- Carries a depth camera on the front of a robot's column, looking 28° down at the floor ahead.
- Datum: a point on the middle of the column's flat front; z up, "out" away from the column.
- Camera: 90 × 25 × 25 mm, 72 g; 1/4-20 thread in its top, 14 mm behind its front; USB-C plug in the middle of its back.
- Column: M5 threads at x = ±32, z = 4; screw heads 9.5 mm wide and 2.8 mm high at x = ±32, z = 23; lead hole with a 31 mm grommet lip, 2 mm proud, at x = 0, z = 18.
- Above: the screen's lower edge at z = 39.
- Below: a speaker whose top is at z = −6, standing 44 mm out.
- A hand may press down on the nose with 50 N.
- Indoors, wiped daily; 100 a year.

The camera's only thread is in its top, so it hangs under a hood from one screw through a 4 mm floor. I print hood and body as one wedge in PETG, on its back, 92 mm wide to cover the 90 mm camera.

The camera's face is 66 mm out, ahead of the speaker, so nothing below cuts its view. Its back is then about 44 mm out, which leaves room for the plug. A 20 mm bore from the column's lead hole runs right through the camera's seat.

The body fills z = −4.5 to 36, between speaker and screen. Two M5 screws sit at the bottom of deep counterbores on a 4 mm wall. With 50 N on the nose, 74 mm out, the body pries on its lower edge: 50 × 74/8.5 = 435 N on two screws, about 5 MPa under their heads. Shallow reliefs in the back clear the other screw heads and the grommet.

The part in CadQuery (millimetres):

```python
"""Sensor housing. The wedge under the screen, with a hood that the depth camera hangs from."""

from math import cos, radians, sin, tan
import cadquery as cq

SIDES = (1, -1)
CLEAR = {2: 2.4, 3: 3.4, 4: 4.5, 5: 5.5, 6: 6.6, 8: 9.0}


def both(points):
    """The points and their mirror images across the middle plane."""
    return [(s * x, y) for x, y in points for s in SIDES]


grommet_hole = 25
splice_x = 32
splice_row = 920
wedge_z, wedge_w, wedge_out, wedge_tilt, wedge_face, wedge_top, wedge_under = 897, 92, 66, 28, 34, 36, -4.5
depth_camera = (90, 25, 25)
wedge_row = 901
wedge_way = 18
tripod_z = -14
wedge_bore = (20, 50)  # for the depth camera's plug; it runs right through the camera's seat
mount_wall = 4
wedge_plane = cq.Plane((0, -wedge_out, 0), (1, 0, 0), (0, -cos(radians(wedge_tilt)), -sin(radians(wedge_tilt))))
tripod_plane = cq.Plane(
    wedge_plane.toWorldCoords((0, depth_camera[1] / 2, tripod_z)), wedge_plane.zDir, wedge_plane.yDir
)


def panel(size, r):
    """A rectangle with round corners."""
    return cq.Sketch().rect(*size).vertices().fillet(r)


def dots(points, d, deep, plane="XZ", start=0):
    return cq.Workplane(plane).workplane(offset=start).pushPoints(points).circle(d / 2).extrude(deep)


top, bottom = (wedge_plane.toWorldCoords((0, s * wedge_face / 2, 0)) for s in SIDES)
crest, throat = top.y + wedge_top - top.z, bottom.y + (wedge_under - bottom.z) / tan(radians(wedge_tilt))
screws = both([(splice_x, wedge_row - wedge_z)])

housing = (
    cq.Workplane("YZ")
    .polyline([(0, wedge_top), (crest, wedge_top), (top.y, top.z), (bottom.y, bottom.z), (throat, wedge_under), (0, wedge_under)])
    .close()
    .extrude(wedge_w / 2, both=True)
    .edges("|X")
    .filter(lambda e: e.Center().y < -1)
    .fillet(1.5)
)
front = cq.Workplane(wedge_plane).workplane(offset=5)
outline = front.center(0, -29).placeSketch(panel((wedge_w, wedge_face + 90), 8)).extrude(-120)
seat = (
    front.center(0, -depth_camera[1] / 2)
    .placeSketch(panel((wedge_w + 4, 2 * depth_camera[1]), 1))
    .extrude(-5 - depth_camera[2] - 0.2)
)
housing = (
    housing.intersect(outline)
    .cut(seat)
    .cut(dots([(0, 0)], 6.8, 20, tripod_plane))
    .cut(dots([(0, 0)], 12, 20, tripod_plane, mount_wall))
    .cut(dots(screws, CLEAR[5], mount_wall))
    .cut(dots(screws, 10.5, wedge_out - 8, start=mount_wall))
    .cut(dots(both([(splice_x, splice_row - wedge_z)]), 11, 3.5))
)
for d, deep in (wedge_bore, (grommet_hole + 7, 3)):
    housing = housing.cut(dots([(0, wedge_way)], d, deep))

result = housing
```
